This is the pressure tube of a double-acting cylinder, 80 mm bore, that works a tine on a waste grab. All lengths run from the joint with the end cap.

The cap has a 79.8 mm spigot, 6 mm long, and is 100 mm outside; the joint must be tight and carry 111 kN. The piston, 79.6 mm across, travels between 7 and 345 mm on plastic guides and a seal. At the far end a gland screws in with an M85 × 2 thread between 375 and 393 mm. Its O-ring seals on the 80 mm bore from 359 to 364.4 mm, and its 100 mm flange seats at 397 mm. Rod-side oil enters at 350 mm through a block on the outside.

Pressure reaches 220 bar, once a minute. A guard of 144 mm bore slides over the outside. 200 a year.

Drawn cylinder tube in S355 gives the length and most of the finish; the ends are turned and the bore is honed. With 100 mm outside the wall is 10 mm, and at 220 bar the bore sees 22 × (50² + 40²) / (50² − 40²) = 100 MPa. It also leaves 22 mm to the guard, in which the oil block has to fit.

The honed bore runs to 367 mm, past the gland's O-ring, then opens by a taper that leads the seals in past the thread. The thread relief at 85.5 mm is the thinnest section: 111 kN on 2,110 mm² is about 53 MPa.

The cap end has half of a V groove, 8 mm deep and 5 mm wide, for a weld backed by the cap's spigot. The 8 mm oil hole at 350 mm starts 1 mm beyond the piston's last position, so the piston never covers it in service. Its seal does cross the hole on the way in from the gland's end, and a sharp inner edge can cut it: that edge is rounded by 0.5 mm, before the bore is honed. The rounding still starts 0.5 mm beyond the piston. Honing follows the welding of the oil block, while both ends are still open, because that weld can distort the bore.

The model, in CadQuery:

```python
"""Barrel."""

import cadquery as cq

LEAD_IN = 1  # chamfer on the outer edge at the gland's end
STROKE = 290
BORE = 80
BARREL_D = 100
SEAM_DEEP = 8
SEAM_HALF = 5
CAP_TO = 106
CAP_SPIGOT = 6
OIL_WAY = 8
OIL_WAY_ROUND = 0.5  # on the oil hole's inner edge, which the piston's seal crosses on its way in
PISTON_L = 48
PISTON_GAP = 1
GLAND_THREAD_D = 85
RELIEF = 4
GLAND_NOSE = 10
GLAND_LAND = 24
GLAND_IN = 52

PISTON_FROM = CAP_TO + CAP_SPIGOT + PISTON_GAP
GLAND_FROM = PISTON_FROM + PISTON_L + STROKE
BARREL_L = GLAND_FROM + GLAND_IN - CAP_TO
ROD_PORT = GLAND_FROM + GLAND_NOSE / 2
SEAM_ROOT = BARREL_D - 2 * SEAM_DEEP
BARREL_MOUTH = BARREL_L - GLAND_IN + GLAND_LAND  # where the honed bore ends
BARREL_RELIEF = (BARREL_MOUTH + 2, BARREL_MOUTH + 2 + RELIEF, GLAND_THREAD_D + 0.5)
PORT_Z = ROD_PORT - CAP_TO

relief_from, relief_to, relief_d = BARREL_RELIEF

# half section of (diameter, z) rows
section = [
    (BORE, 0),
    (SEAM_ROOT, 0),
    (BARREL_D, SEAM_HALF),
    (BARREL_D, BARREL_L - LEAD_IN),
    (BARREL_D - 2 * LEAD_IN, BARREL_L),
    (GLAND_THREAD_D, BARREL_L),
    (GLAND_THREAD_D, relief_to),
    (relief_d, relief_to),
    (relief_d, relief_from),
    (BORE + 2, relief_from),
    (BORE, BARREL_MOUTH - 2),
]

# opposite the oil hole, so that no seam of the bore crosses its edge
half_plane = cq.Plane(origin=(0, 0, 0), xDir=(-1, 0, 0), normal=(0, 1, 0))

barrel = (
    cq.Workplane(half_plane)
    .polyline([(d / 2, z) for d, z in section])
    .close()
    .revolve(360, (0, 0), (0, 1))
)

oil_way = cq.Workplane("YZ", origin=(0, 0, PORT_Z)).circle(OIL_WAY / 2).extrude(BARREL_D)

result = (
    barrel.cut(oil_way)
    .edges(cq.selectors.NearestToPointSelector((BORE / 2, 0, PORT_Z)))  # the hole's edge in the bore
    .fillet(OIL_WAY_ROUND)
)
```
